We need the pressing pad for leather pliers. Two identical pads meet face to face, and each must press at least 30 mm of edge, reaching 12 mm in. Call the working face z = 0 and the rear edge y = 0.

Two steel side plates, each 2.66 mm thick, come in from the rear and carry the pad. They sit evenly about its middle with their inner faces 5.52 mm apart. That gap matters: they straddle moving layers 5.32 mm thick, and the pad is the only thing that holds the plates apart at this end. At the rear edge the plates lie between z = 1.2 and z = 7.2. You may shape their ends to suit.

A hard squeeze puts 1,680 N on the face. The leather is damp, vegetable tanned and easily marked. Quantity is 2,400 a year, with no money for dies.

Vegetable-tanned leather rules out plain steel, which blackens it, and a soft face would soon pick up dents that print on the grain. So the pad is stainless 420, milled from flat bar, hardened after the plates are welded in, then ground and polished.

It is 35 × 16 mm. A 0.5 mm chamfer round the face leaves 34 × 15 mm flat, with no sharp edge to mark the work.

A 25 mm saw cuts two slots, 2.76 mm wide, in the back. The land between them is 5.52 mm, and the plates seat on it, so the land sets their gap and not the welding jig. The slots stop 1.2 mm above the face, which stays unbroken, and run out of the back about 10 mm from the rear.

The back is 7.2 mm high in the middle, where the plates hold it. It slopes to 3.5 mm at the sides and 3 mm at the tip, where bending dies away. A cutter reaches all of it from the back.

CAD program (CadQuery, mm):

```python
"""Pad. Working face on z = 0, rear on y = 0, width along x."""

import cadquery as cq

SHEET = 2.66  # a side plate as rolled, +0 -0.08; each of the two layers between the plates is as thick
JAW_PLAY = 0.2  # between a jaw's plates and the two layers that they straddle
PAD_WIDE, PAD_LONG, PAD_BEVEL = 35, 16, 5
PAD_THICK, PAD_BROW, PAD_END, PAD_TIP = 7.2, 6.2, 3.5, 3  # at rear, bevel, ends and tip
PAD_RIDGE, PAD_BLEND, BROW_BLEND, PAD_BREAK = 16, 14, 5, 0.5
PAD_ACROSS = [(PAD_WIDE / 2, PAD_END), (PAD_RIDGE / 2, PAD_THICK), (-PAD_RIDGE / 2, PAD_THICK), (-PAD_WIDE / 2, PAD_END)]
PAD_ALONG = [(0, PAD_THICK), (PAD_BEVEL - PAD_LONG, PAD_BROW), (-PAD_LONG, PAD_TIP)]
PAD_SIDE = [(0, 0), *PAD_ALONG, (-PAD_LONG, 0)]
TONGUE_FLOOR, TONGUE_PLAY = 1.2, 0.1
SAW = 25  # a slitting saw cuts the pad's slots, and the tongues bed in its arc
SAW_Z = TONGUE_FLOOR + SAW / 2
LAND = 2 * SHEET + JAW_PLAY  # between the pad's slots; the plates seat on it, so it sets their gap
SLOT = SHEET + TONGUE_PLAY

across = (
    cq.Workplane("XZ")
    .polyline([(PAD_WIDE / 2, 0), *PAD_ACROSS, (-PAD_WIDE / 2, 0)])
    .close()
    .extrude(PAD_LONG)
    .edges("|Y")
    .edges(">Z")
    .fillet(PAD_BLEND)
)
along = (
    cq.Workplane("YZ")
    .polyline(PAD_SIDE)
    .close()
    .extrude(PAD_WIDE, both=True)
    .edges("|X")
    .edges(">>Z[-2]")
    .fillet(BROW_BLEND)
)
saw = cq.Workplane("YZ", origin=(LAND / 2, 0, SAW_Z)).circle(SAW / 2).extrude(SLOT)

pad = across.intersect(along).faces("<Z").edges().chamfer(PAD_BREAK)
pad = pad.cut(saw).cut(saw.mirror("YZ"))

result = pad
```
